Two of these blades make a counter-clockwise drone rotor that lifts 260 N at 2100 rpm; each folds about an upright pivot 38 mm from the rotor's centre, pulls outward there with 3 kN, and must stay within a radius of 650 mm. The part is moulded over a finished core of glass-filled nylon that ends 440 mm from the pivot, is 5.4 mm thick at the root, 3.4 at 200 mm and 1.5 at its end, sets the pitch (19 degrees at 140 mm, 10.5 at 440), and has a gate stub of up to 0.6 mm on its heel and six 4 mm pips that reach both faces of the blade, at a quarter of the chord and 80, 130, 190, 270, 350 and 430 mm from the pivot. A 17 mm bush is pressed through the root, which turns between 28 mm washers 10 mm apart; 80,000 a year have to survive sun, damp and fertiliser without flutter.

The skin takes the same 30% glass nylon as the core, so the shots bond. Damp nylon is soft, and that sets the thickness: 9 mm inboard, 8 at 200 mm, 2.5 at the tip, and thickest at a quarter of the chord. I estimate flutter at 2800 rpm, still to be tested.

The blade ends 597 mm from the pivot, a radius of 635 mm. Its chord grows from 32 to 77 mm and falls to 39 at the tip, where the pitch is 8 degrees.

Lift of 130 N, acting about 0.41 m out, bends the root with 53 N m. So the blade rises 25 mm toward its tip: the 3 kN pull, most of which comes from the outer half, then acts about 17 mm above the root and takes back some 51 N m. The rest needs a fatigue test.

The root is 10 mm thick and 34 mm wide, with a hole 0.1 mm under the bush. A small pocket at the heel swallows the core's gate stub.

The model, in FreeCAD:

```python
"""CCW blade."""

import math
import FreeCAD as App
import Part
from FreeCAD import Vector

BLADE_ROOT_T = 10
BLADE_ROOT_W = 34
BLADE_BUSH_D = 17
BLADE_ROWS = [(20, 32, 9, 0, 0), (50, 38, 9, 7, 0.5), (90, 52, 8.5, 16, 2.5), (140, 68, 8.5, 19, 5), (200, 77, 8, 17, 8), (280, 74, 7.5, 14.5, 12),
              (360, 68, 6.5, 12, 15.5), (440, 61, 5.5, 10.5, 19), (520, 52, 4, 9, 22), (597, 39, 2.5, 8, 25)]
BLADE_EDGE, BLADE_HEEL, BLADE_ROOT_END = 1, 16.4, 32
BLADE_SKIN, SPAR_END, SPAR_PIP_D = 2.3, 440, 4  # the thick part is moulded in two shots, a spar and its skin, so that it has no voids
SPAR_STUB = 0.6  # pocket in the skin for what is left of the spar's gate
SPAR_THICK = (4.4, 4.4, 4, 3.9, 3.4, 2.9, 2.1, 1.5, 1.1, 1)
SPAR_ROWS = [(span, chord, thick, pitch, rise) for (span, chord, _, pitch, rise), thick in zip(BLADE_ROWS, SPAR_THICK)]
X = Vector(1, 0, 0)
Z = Vector(0, 0, 1)


def slope(degrees):
    return math.tan(math.radians(degrees))


def polar(r, degrees):
    return r * math.cos(math.radians(degrees)), r * math.sin(math.radians(degrees))


def boss(d, z0, z1, x=0, y=0):
    """Round post, or hole, d across from z0 to z1."""
    return Part.makeCylinder(d / 2, z1 - z0, Vector(x, y, z0))


def tapered_block(x0, x1, half, height, inset0, inset1, inset_y):
    """Block on the XY plane whose sides lean inward by their insets at the top."""
    wedge = Part.makeWedge(x0, 0, -half, -half + inset_y, x0 + inset0,
                           x1, height, half, half - inset_y, x1 - inset1)
    return wedge.rotated(Vector(0, 0, 0), X, 90)


AEROFOIL = [(0, 0), (0.08, 0.62), (0.25, 1), (0.6, 0.55), (1, 0)]  # share of the chord from the leading edge, share of the thickness
CAMBER = 0.035
SPAR_SECTION = [(0.08, 0), (0.25, 1), (0.42, 0.8), (0.6, 0)]


def blade_line(row, section, spin, face):
    """Points from the leading to the trailing edge on the upper (1) or lower (-1) face, or between them (0)."""
    span, chord, thick, pitch, rise = row
    camber = CAMBER * chord * min(pitch / 7, 1)
    points = []
    for u, t in section:
        y, z = polar((0.5 - u) * chord, pitch)
        points.append(Vector(span, spin * y, rise + z + 4 * camber * u * (1 - u) + face * (BLADE_EDGE + (thick - BLADE_EDGE) * t) / 2))
    return points


def spline(points, section):
    curve = Part.BSplineCurve()
    curve.interpolate(Points=points, Parameters=[float(u) for u, _ in section])
    return curve.toShape()


def blade_root(skin):
    """Upper half of the root: round at the hub, with a flat heel and a draft of 2 degrees."""
    half = BLADE_ROOT_W / 2 - skin
    height = BLADE_ROOT_T / 2 - skin
    inset = height * slope(2)
    hub = Part.makeCone(half, half - inset, height, Vector(0, 0, 0), Z, 180)
    hub = hub.rotated(Vector(0, 0, 0), Z, 90)
    hub = hub.common(tapered_block(skin - BLADE_HEEL, 5, 20, height, inset, 0, 0))
    arm = tapered_block(0, BLADE_ROOT_END - skin, half, height, 0, inset, inset)
    return hub.fuse(arm).removeSplitter()


def blade_body(rows, section, spin, skin=0):
    sections = []
    for row in rows:
        upper, lower = (blade_line(row, section, spin, face) for face in (1, -1))
        sections.append(Part.Wire([spline(upper, section), Part.makeLine(upper[-1], lower[-1]),
                                   spline(lower, section), Part.makeLine(lower[0], upper[0])]))
    wing = Part.makeLoft(sections, True, False, False, 8)
    root = blade_root(skin)
    wing = wing.fuse([root, root.mirror(Vector(0, 0, 0), Z)]).removeSplitter()
    return wing.cut(boss(BLADE_BUSH_D - 0.1, -BLADE_ROOT_T, BLADE_ROOT_T))


def whole_blade(spin):
    return blade_body(BLADE_ROWS, AEROFOIL, spin)


def spar_room(spin, stub):
    """Pips on both faces centre the spar in the second mould; its gate leaves a stub at the heel."""
    pips = [blade_line(row, SPAR_SECTION, spin, 0)[1] - X * 10 for row in SPAR_ROWS[2:8]]
    room = blade_body(SPAR_ROWS, SPAR_SECTION, spin, BLADE_SKIN)
    room = room.cut(Part.makeBox(200, 200, 200, Vector(SPAR_END, -100, -100)))
    extras = [boss(SPAR_PIP_D, -20, 50, pip.x, pip.y) for pip in pips]
    if stub:
        x0 = BLADE_SKIN - BLADE_HEEL - stub
        extras.append(Part.makeBox(-10 - x0, 6.4, 3.4, Vector(x0, -3.2, -1.7)))
    return room.fuse(extras).removeSplitter()


spin = 1
stub = SPAR_STUB

result = whole_blade(spin).cut(spar_room(spin, stub))
Part.show(result)
```
